- Lifts one corner of a 75 g ducted toy quadcopter; turns anticlockwise seen from above.
- Datum: the motor's top face on the shaft axis, z up.
- Shaft: plain, 1.0 mm in diameter, ending at z 5. The propeller is put on by hand press and must be replaceable.
- Motor mount: stands up to z 0.9 outside radius 3 mm.
- Duct: bore radius 23.6 mm round the blades.
- Hover: 0.18 N of thrust at about 27,200 rpm, with at most 0.96 mN m from the motor.
- Full throttle: 0.32 N at 36,500 rpm and 1.7 mN m.
- It may strike curtains or fingers, so it must not shatter.
- 200,000 a year.

A tough, light blade that survives a strike suggests PP, moulded in one piece with its hub. Three blades reach a radius of 22.4 mm and leave 1.2 mm to the duct. They twist from about 24° at a third of the radius to 11° at the tip, since the tip moves faster through the same inflow.

Thickness is a compromise. The blade is 0.8 mm inboard, so that the melt still reaches the 0.35 mm tip. At full speed one blade of about 0.06 g, centred 11 mm out, pulls with 0.00006 x 3,820² x 0.011 = 10 N. That is about 4 MPa at the root, low for PP.

The hub is a push fit: a 0.95 mm bore on the 1.0 mm shaft, with a flared mouth and about 4 mm of grip. The bore is 4.4 mm deep, so the shaft bottoms while the hub is still 0.6 mm above the motor and can't rub.

The model, in CadQuery:

```python
"""Propeller CCW. Its origin is the lower end of the hub, 0.6 mm above the motor's top face; MOTOR_Z and HUB_Z are heights above the floor on which the craft stands."""

import math
import cadquery as cq

MOTOR_LONG = 20
MOTOR_Z = 3.4
SHAFT_D = 1
SHAFT_OUT = 5
SHAFT_GRIP = 0.05
HUB_Z, HUB_LONG, HUB_R, HUB_END_R, HUB_WAIST = 24, 5.9, 2, 1.3, 4.2
HUB_BORE_DEEP = MOTOR_Z + MOTOR_LONG + SHAFT_OUT - HUB_Z  # the shaft bottoms before the hub can rub on the can
BLADES, CAMBER = 3, 0.07
BLADE_ROWS = [  # radius; leading edge across and high; trailing edge across and high; thickness, and that of the edges. The inner blade is stout so that the thin tip fills
    (1, 1.0, 5.0, -1.1, 4.3, 0.9, 0.5),
    (3.5, 1.3, 5.0, -2.9, 3.2, 0.85, 0.45),
    (7.5, 1.6, 5.0, -4.9, 2.1, 0.8, 0.4),
    (11, 1.7, 4.8, -4.5, 2.4, 0.8, 0.35),
    (15, 1.7, 4.5, -3.7, 2.8, 0.78, 0.3),
    (19.5, 1.5, 4.1, -2.7, 3.1, 0.6, 0.25),
    (22.3, 0.9, 3.8, -2.1, 3.2, 0.35, 0.2),
]


def lean(high, angle):
    return high * math.tan(math.radians(angle))


def blade_section(row):
    """The cambered section of an anticlockwise blade at one radius."""
    radius, lead, lead_z, trail, trail_z, thick, land = row
    middle, crown = (lead + trail) / 2, (lead_z + trail_z) / 2 + CAMBER * (lead - trail)
    thick *= math.hypot(1, (lead_z - trail_z) / (lead - trail))
    upper, lower = (
        [
            (lead, lead_z + way * land),
            (middle, 2 * (crown + way * thick) - (lead_z + trail_z) / 2 - way * land),
            (trail, trail_z + way * land),
        ]
        for way in (0.5, -0.5)
    )
    return (
        cq.Workplane("YZ", origin=(radius, 0, 0))
        .bezier(upper)
        .lineTo(*lower[-1])
        .bezier(lower[::-1])
        .close()
        .val()
    )


blade = cq.Workplane(obj=cq.Solid.makeLoft([blade_section(row) for row in BLADE_ROWS]))

propeller = (
    cq.Workplane("XZ")
    .polyline([(0, 0), (HUB_END_R, 0), (HUB_R - 0.25, HUB_WAIST - 0.8), (HUB_R, HUB_WAIST), (HUB_R - 0.1, HUB_LONG), (0, HUB_LONG)])
    .close()
    .revolve(360, (0, 0), (0, 1))
    .faces(">Z")
    .edges()
    .fillet(0.7)
)
for k in range(BLADES):
    propeller = propeller.union(blade.rotate((0, 0, 0), (0, 0, 1), k * 360 / BLADES))

# Push-on bore with a lead-in
bore = cq.Workplane("XY").circle((SHAFT_D - SHAFT_GRIP) / 2).extrude(HUB_BORE_DEEP)
lead_in = cq.Workplane(obj=cq.Solid.makeCone(SHAFT_D / 2 + 0.1, SHAFT_D / 2 + 0.1 - lean(0.4, 25), 0.4))

result = propeller.cut(bore).cut(lead_in)
```
